All the cables of a robot arm are gathered into one bundle, 39 mm thick, which a split plastic clamp holds above the roof of the control cabinet. The bundle twists whenever the robot turns and now and then someone pulls on it; allow 500 N.

The clamp's base is 30 × 71 mm. Two M6 screws, 70 mm long and 52 mm apart, pass through its height of 58 mm. The roof is 2.5 mm steel sheet. It must stay closed, with no holes, as the hall is full of flour dust, and it is too thin to hold a thread anyway.

Design what goes between clamp and roof, for 150 cabinets a year.

Since the roof may not be drilled, the threads need metal of their own on top of it. The screws stand out 70 − 58 = 12 mm below the clamp, so a block 15 mm thick takes them fully and keeps their tips 3 mm off the sheet.

The block is 30 × 71 mm, the clamp's own footprint, so the plastic is supported all over. The M6 holes are 52 mm apart and tapped right through, which is easier than blind tapping; the roof closes them from below.

I saw it from S235 flat bar, tumble it to take off the burrs, and weld it to the roof. Mild steel welds to the sheet without special care. It is powder-coated together with the cabinet, with the threads masked.

The part in build123d (millimetres):

```python
"""Clamp pad."""

from collections import namedtuple
from build123d import *

PITCH = {3: 0.5, 4: 0.7, 5: 0.8, 6: 1, 8: 1.25, 10: 1.5, 12: 1.75, 16: 2, 20: 2.5, 24: 3, 32: 1.5}
TRUNK_CLAMP = (30, 71, 58)
TRUNK_SCREWS = 52
TRUNK_PAD = 15
ON_FLOOR = (Align.CENTER, Align.CENTER, Align.MIN)


def on(frame, places, then=Pos()):
    return [frame * place * then for place in places]


def section(points):
    """Half the section of a round piece, from (r, z) points."""
    return Face(Wire.make_polygon([(r, 0, z) for r, z in points]))


class Drilling(namedtuple("Drilling", "at d depth kind through head sink fine", defaults=["plain", True, 0, 0, 0])):
    """A plain, tapped or reamed hole: at is its mouth, z pointing out; head is a counterbore (diameter, depth), sink a countersink's diameter, fine a fine thread's pitch."""

    def pitch(self):
        return self.fine or PITCH[self.d]

    def core(self):
        """Diameter and depth of the drill."""
        if self.kind == "tap":
            return round(self.d - self.pitch() + 0.01, 1), self.depth + 3 * self.pitch()
        return (self.d - (0.2 if self.d < 13 else 0.5), self.depth) if self.kind == "ream" else (self.d, self.depth)

    def solid(self):
        r, (drill, reach), above = self.d / 2, self.core(), 0.5
        points = [(r, above)]
        if self.head:
            points = [(self.head[0] / 2, above), (self.head[0] / 2, -self.head[1]), (r, -self.head[1])]
        if self.sink:
            points = [(self.sink / 2, above), (self.sink / 2, 0), (r, r - self.sink / 2)]
        end = [(0, -self.depth)] if self.through else [(drill / 2, -self.depth), (drill / 2, -reach), (0, -reach - 0.3 * drill)]
        return self.at * Solid.revolve(section(dict.fromkeys([(0, above), *points, (r, -self.depth), *end])), 360, Axis.Z)


def tapped(places, size, depth, through=False, head=0):
    return [Drilling(at, size, depth, "tap", through, head) for at in places]


def solids(holes):
    return [hole.solid() for hole in holes]


TRUNK_HOLES = [Pos(0, way * TRUNK_SCREWS / 2) for way in (-1, 1)]
PAD_HOLES = tapped(on(Pos(0, 0, TRUNK_PAD), TRUNK_HOLES), 6, TRUNK_PAD, through=True)

with BuildPart() as block:
    Box(*TRUNK_CLAMP[:2], TRUNK_PAD, align=ON_FLOOR)
    add(solids(PAD_HOLES), mode=Mode.SUBTRACT)

result = block.part
```
